This plate is the floor of a drone's battery cage; 30 a year. From its centre (x right, y to the nose, mm): two packs, 76 x 190 and 2.05 kg each, lie at x ±46.5, strapped with 20 wide webbing at each end. Four legs of 20 diameter pass through at (±175, ±100), leaning 21° inward, each with a flange below on M4 screws at x ±167.6, 19 either side of the leg. M4 posts stand at (±104, ±130). Walls 1.2 thick with 16 wide tabs stand at x 0 and ±93, tabs at y ±70; tail panels at y -146 have tabs 28 either side of each pack's centre. Below hang latch parts on M3 screws at (-9, ±9), (21, ±9), (±14, -27), (±29, -102), (68.5, -29.6) and (120.5, -29.6). No head may touch a pack. A 12 cable hole is at (124, -62). Landings reach 3 g.

At 3 g the packs press with about 120 N, which is little for a plate this well supported. The screws decide the thickness. Ten M3 screws hold the latch parts from above, some of them under the packs, so their heads must be sunk. A countersunk head takes 1.86 mm, and a 2.5 mm plate still leaves 0.64 mm under it.

The plate is 382 x 300 mm, enough to surround the leg openings. These are slots of 23.5 x 21 mm, because a leaning tube cuts the plate in an oval. The tab slots are 1.8 mm wide, about the narrowest that I want to cut by laser in this thickness.

To save weight I open four windows under the packs and two in front of them, each with an 8 mm diagonal cross. The middle and the tail end stay solid, because the latch screws sit there.

All of it is flat, so 6061 sheet is cut by laser. The edges are then broken, since straps and hands rub on them, and the countersinks are drilled.

The model, in CadQuery:

```python
"""Cage floor."""

import math
import cadquery as cq

CLEAR = {2.5: 2.7, 3: 3.4, 4: 4.5, 5: 5.3}  # clearance holes
COUNTERSINK = (6.72, 90)  # for an ISO 10642 M3 head
SMALL_GROMMET = (12, 8, 16)
GEAR_D = 20
SKID_X = 275
SKID_Z = 18
LEG_Y, LEG_SPLAY = 100, 21
FLANGE_HOLES = [(-8, -19), (-8, 19)]
FLOOR_Z, FLOOR_T, PANEL_T = 277, 2.5, 1.2
BAY_WIDTH = 93
CAGE_DEPTH = 300
BAYS, WALLS = (-BAY_WIDTH / 2, BAY_WIDTH / 2), (-BAY_WIDTH, 0, BAY_WIDTH)
FLOOR_WIDTH = 382
END_Y = -146
CELL = (74, 50)
BRACE = 8
TAB = 16
TAB_PLAY = 0.3
LASER_SLOT = 0.72
WALL_TABS, END_TABS = ((-70, 70), (-115, 115)), ((-28, 28), (0,))  # below, above
POSTS = [(x, y) for x in (-104, 104) for y in (-130, 130)]
PACK = (76, 190, 63)
STRAP = (20, 1.2)
CAGE_WIRE_HOLE = (124, -62)
LATCH_Z = 256
PIN_EYE = 40
PIN_FLAT = 2
FUNNEL_SCREWS = [(side * x, y) for x, y in ((14, -27), (29, -102)) for side in (-1, 1)]
GUIDE_SCREWS = [(x, y) for x in (-9, 21) for y in (-9, 9)]
CRANK = 15
CRANK_SWING = 40
LINK = 55
SERVO = (40.4, 20, 36.7)
SERVO_AXIS = 10.1
HORN_FACE = 16.6
SERVO_MID = SERVO_AXIS - SERVO[0] / 2
SERVO_Z = FLOOR_Z - SERVO[1] / 2 - 0.5
CRANK_PIN_Z = SERVO_Z - CRANK * math.cos(math.radians(CRANK_SWING))
LINK_SLOPE = math.degrees(math.asin((LATCH_Z - CRANK_PIN_Z) / LINK))
CRANK_PIN_X = PIN_EYE + LINK * math.cos(math.radians(LINK_SLOPE))
SERVO_X = CRANK_PIN_X + CRANK * math.sin(math.radians(CRANK_SWING))
SERVO_Y = PIN_FLAT - HORN_FACE
SERVO_FEET = [(SERVO_MID + x, -15) for x in (-26, 26)]


def leg_x(z):
    return SKID_X - (z - SKID_Z) * math.tan(math.radians(LEG_SPLAY))


def braced_window(length, width):
    """Four openings round a diagonal cross."""
    angle = math.degrees(math.atan2(width, length))
    window = (
        cq.Sketch()
        .rect(length, width)
        .rect(length + width, BRACE, angle=angle, mode="s")
        .rect(length + width, BRACE, angle=-angle, mode="s")
        .vertices()
        .fillet(1.5)
        .reset()
    )
    return cq.Workplane("XY").placeSketch(window).extrude(FLOOR_T)


def cage_deck(width, z, thickness, tab_rows):
    """A level plate with openings for the legs and the servo's lead. tab_rows: 0 takes the panels' lower tabs, 1 their upper ones."""
    slot = (max(PANEL_T + TAB_PLAY, LASER_SLOT * thickness), TAB + TAB_PLAY)
    deck = (
        cq.Workplane("XY")
        .rect(width, CAGE_DEPTH)
        .extrude(thickness)
        .edges("|Z")
        .fillet(6)
        .faces(">Z")
        .workplane(origin=(0, 0, 0))
        .rarray(2 * leg_x(z + thickness / 2), 2 * LEG_Y, 2, 2)
        .slot2D(GEAR_D + 3.5, GEAR_D + 1)
        .cutThruAll()
        .pushPoints([CAGE_WIRE_HOLE])
        .hole(SMALL_GROMMET[0])
    )
    for row in tab_rows:
        deck = (
            deck.pushPoints([(x, y) for x in WALLS for y in WALL_TABS[row]])
            .rect(*slot)
            .cutThruAll()
            .pushPoints([(bay + x, END_Y) for bay in BAYS for x in END_TABS[row]])
            .rect(*slot[::-1])
            .cutThruAll()
        )
    return deck


SERVO_BOLTS = [(SERVO_X + x, SERVO_Y + y) for x, y in SERVO_FEET]
FLOOR_SCREWS = GUIDE_SCREWS + FUNNEL_SCREWS + SERVO_BOLTS
FLANGE_BOLTS = [
    (side * (leg_x(FLOOR_Z) + x), leg + y)
    for side in (-1, 1)
    for leg in (-LEG_Y, LEG_Y)
    for x, y in FLANGE_HOLES
]

floor = cage_deck(FLOOR_WIDTH, FLOOR_Z, FLOOR_T, [0])
inner, outer = braced_window(*CELL), braced_window(CELL[0], 36)
for x in BAYS:
    for y in (-63, 63):
        floor = floor.cut(inner.translate((x, y, 0)))
    floor = floor.cut(outer.translate((x, 123, 0)))

strap_slots = (
    cq.Workplane("XY")
    .rarray(BAY_WIDTH, PACK[1] + 3, 2, 2)
    .rect(STRAP[0] + 3, 3)
    .extrude(FLOOR_T)
    .edges("|Z")
    .fillet(1)
)

result = (
    floor.cut(strap_slots)
    .faces(">Z")
    .workplane(origin=(0, 0, 0))
    .pushPoints(POSTS + FLANGE_BOLTS)
    .hole(CLEAR[4])
    .pushPoints(FLOOR_SCREWS)
    .cskHole(CLEAR[3], *COUNTERSINK)  # no head stands under the packs
)
```
